An 18 mm thick aluminium ring is raised 5 mm by three air cylinders and slides on three fixed steel posts of 12 mm diameter, which stand midway between the cylinders on a circle of 224 mm, with one of these bushes at each post. The cylinders don't move in step: one may lead by the whole 5 mm over a 170 mm span, and the ring mustn't jam. At the top of the lift the ring stops when the bushes meet the posts' 18 mm heads, each with up to 1,070 N. The bush may not stand above the ring's upper face. There is no lubrication in service, and 60 bushes are needed a year.

A lead of 5 mm over 170 mm tilts the ring by 1.7°. A bore that fitted along all 18 mm, with 0.1 mm play, would jam at 0.3°. So only the top 3 mm guides. With the same play, that would allow a single bush 0.1 / 3, or 1.9°. But tilt also draws the bushes together: the posts span 168 mm in the direction of the lead, and 168 × (1 - cos 1.7°) is 0.07 mm. The land itself takes up 3 × tan 1.7°, or 0.09 mm, so the full lead needs 0.16 mm of play. With 0.1 mm, the ring would jam at a lead of about 3.5 mm. The guiding bore is therefore 12.3 mm, which leaves over 0.1 mm for errors in the holes' places; the full lead must still be tested. The level ring can shift by 0.15 mm to each side, for which the brief sets no limit. Below the top 3 mm the bore opens to 13.5 mm and stays clear of the tilted post.

The top face is also the stop. A flange of 24 mm, 3 mm thick, lies in a counterbore flush with the ring and covers the post's whole head. 1,070 N on the 136 mm² under the head is 8 MPa, and the flange passes it to the aluminium.

Phosphor bronze runs on steel with little wear. The body is 18.04 mm for a press fit in an 18 mm hole, with a tapered lead. Bore and outside are turned in one chucking, so they are concentric.

The model, in OpenSCAD:

```openscad
// Guide bush.

$fn = 96;

RING_T = 18;
GUIDE_D = 12;
GUIDE_BUSH = 18;
GUIDE_FLANGE = 3;
GUIDE_FLANGE_D = 24;
GUIDE_LAND = 3;
GUIDE_PLAY = 0.3;  // the ring's tilt at full lead takes up 0.16 of the play
GUIDE_BUSH_OUTLINE = [
    [GUIDE_BUSH / 2 - 0.5, -RING_T],
    [GUIDE_BUSH / 2 + 0.02, 1 - RING_T],
    [GUIDE_BUSH / 2 + 0.02, -GUIDE_FLANGE],
    [GUIDE_FLANGE_D / 2, -GUIDE_FLANGE],
    [GUIDE_FLANGE_D / 2, 0]
];
GUIDE_BUSH_BORE = [
    [(GUIDE_D + GUIDE_PLAY) / 2, 0],
    [(GUIDE_D + GUIDE_PLAY) / 2, -GUIDE_LAND],
    [GUIDE_D / 2 + 0.75, -GUIDE_LAND - 1],
    [GUIDE_D / 2 + 0.75, -RING_T]
];

module bush() {
    rotate_extrude()
        polygon(concat(GUIDE_BUSH_OUTLINE, GUIDE_BUSH_BORE));
}

bush();
```
